Two hydraulic motors on a stacker's load arm, one for shifting and one for swinging, each drive a gear through this pinion.

Heights from the motor's mounting face:
- Shaft 32 diameter, ending at 99, with a key 10 x 8 x 56 whose far end is 2 short of the shaft's.
- Driven gear: module 5, 20 teeth, 20°, hardened, from 35 to 75, at 100 centres. Ratio 1:1.
- Screw heads round the shaft reach up to 32.
- Free room above to 115, where leads cross over the swing motor.
- Stall torque 520 N·m, either way; normal speed under 40 rpm.
- Spring brakes in the motors, 600 N·m for the shift and 800 for the swing. An emergency stop can put as much on the pinion.
- Must not creep along the shaft, and must come off upwards.
- Greased, under a cover.
- 120 a year.

Ratio and centres fix the teeth: module 5, 20 teeth, 40 wide. At stall the tooth force is 520 / 0.05 = 10.4 kN, which bends a tooth with about 160 MPa. The swing's brake, at 800 N·m, makes that 16 kN and about 250 MPa. The driven gear is hard, so this one is cut from 16MnCr5 and case-hardened to wear equally.

The key decides the length. It passes 520 / 0.016 = 32.5 kN. Within the 40 of teeth it would bear over 350 MPa. A 60 diameter hub carries the pinion on to 64, so it ends level with the shaft and covers the whole key. That brings the pressure to about 235 MPa at stall. In an emergency stop the swing's brake can raise it to 800 / 0.016 = 50 kN and about 360 MPa; a key of cold-drawn C45 yields near 500, so it holds. It remains the most heavily loaded spot.

A set screw in the hub, M8 and 10 from the end, presses on the key and stops creep. Above the teeth a hexagon key can reach it. The bore has 1 mm lead-ins at both ends.

The part in CadQuery (millimetres):

```python
"""Motor pinion. z = 0 is the lower face of the teeth, 35 above the motor's mounting face; the hub points up."""

import math
import cadquery as cq

MODULE = 5
PINION_TEETH = 20
FACE = 40
BACKLASH = 0.3
KEYS = {25: (8, 7, 4, 3.3), 32: (10, 8, 5, 3.3), 45: (14, 9, 5.5, 3.8), 65: (18, 11, 7, 4.4)}  # DIN 6885 by shaft: width, height, depth in shaft, in hub


def gear(module, teeth):
    """20 degree involute teeth, the first on +x, with the roots that a hob leaves."""
    pitch, angle, nose_r = module * teeth / 2, math.radians(20), 0.2 * module
    involute = lambda a: math.tan(a) - a
    gap = (math.pi * module + BACKLASH) / 4
    deep, aside = 1.25 * module - nose_r, gap - 1.25 * module * math.tan(angle) - nose_r * (1 - math.sin(angle)) / math.cos(angle)
    root = []  # radius, and angle from the middle of the gap
    for a in ((math.pi / 2 - angle) * k / 6 for k in range(7)):
        x, y = deep * math.tan(a) + nose_r * math.sin(a), pitch - deep - nose_r * math.cos(a)
        root.append((math.hypot(x, y), math.atan2(x, y) - (deep * math.tan(a) - aside) / pitch))
    radii = [root[-1][0] + (pitch + module - root[-1][0]) * (k / 5) ** 1.5 for k in range(1, 6)]
    flank = root[-1:] + [(r, gap / pitch + involute(math.acos(pitch * math.cos(angle) / r)) - involute(angle)) for r in radii]
    at = lambda r, a: (r * math.cos(a), r * math.sin(a))
    step = 2 * math.pi / teeth
    tip_r, tip_a = flank[-1]

    profile = cq.Workplane("XY").moveTo(*at(tip_r, step / 2 - tip_a))
    for middle in ((k + 0.5) * step for k in range(teeth)):
        profile = (
            profile
            .spline([at(r, middle - a) for r, a in flank[-2::-1]], includeCurrent=True)
            .spline([at(r, middle - a) for r, a in root[-2::-1]], includeCurrent=True)
            .threePointArc(at(root[0][0], middle), at(root[0][0], middle + root[0][1]))
            .spline([at(r, middle + a) for r, a in root[1:]], includeCurrent=True)
            .spline([at(r, middle + a) for r, a in flank[1:]], includeCurrent=True)
            .threePointArc(at(tip_r, middle + step / 2), at(tip_r, middle + step - tip_a))
        )
    return profile.close()


def seat_bore(d, z0, z1):
    """H7 bore with lead-ins."""
    return (
        cq.Workplane("XZ")
        .polyline([(0, z0), (d / 2 + 1, z0), (d / 2, z0 + 1), (d / 2, z1 - 1), (d / 2 + 1, z1), (0, z1)])
        .close()
        .revolve(360, (0, 0, 0), (0, 1, 0))
    )


def keyway(d, z0, z1):
    """Keyway toward +x."""
    width, depth = KEYS[d][0], KEYS[d][3]
    return (
        cq.Workplane("XY", origin=(0, -width / 2, z0))
        .box(d / 2 + depth, width, z1 - z0, centered=False)
    )


def pinion(module, teeth, face, bore, hub, length):
    boss = (
        cq.Workplane("XY", origin=(0, 0, face))
        .circle(hub / 2)
        .extrude(length - face)
        .faces(">Z")
        .chamfer(1)
    )
    set_screw = cq.Workplane("YZ", origin=(0, 0, length - 10)).circle(8 / 2).extrude(hub / 2)
    return (
        gear(module, teeth)
        .extrude(face)
        .union(boss)
        .cut(seat_bore(bore, 0, length))
        .cut(keyway(bore, 0, length))
        .cut(set_screw)
    )


MOTOR_PINION = (MODULE, PINION_TEETH, FACE, 32, 60, 64)

result = pinion(*MOTOR_PINION)
```
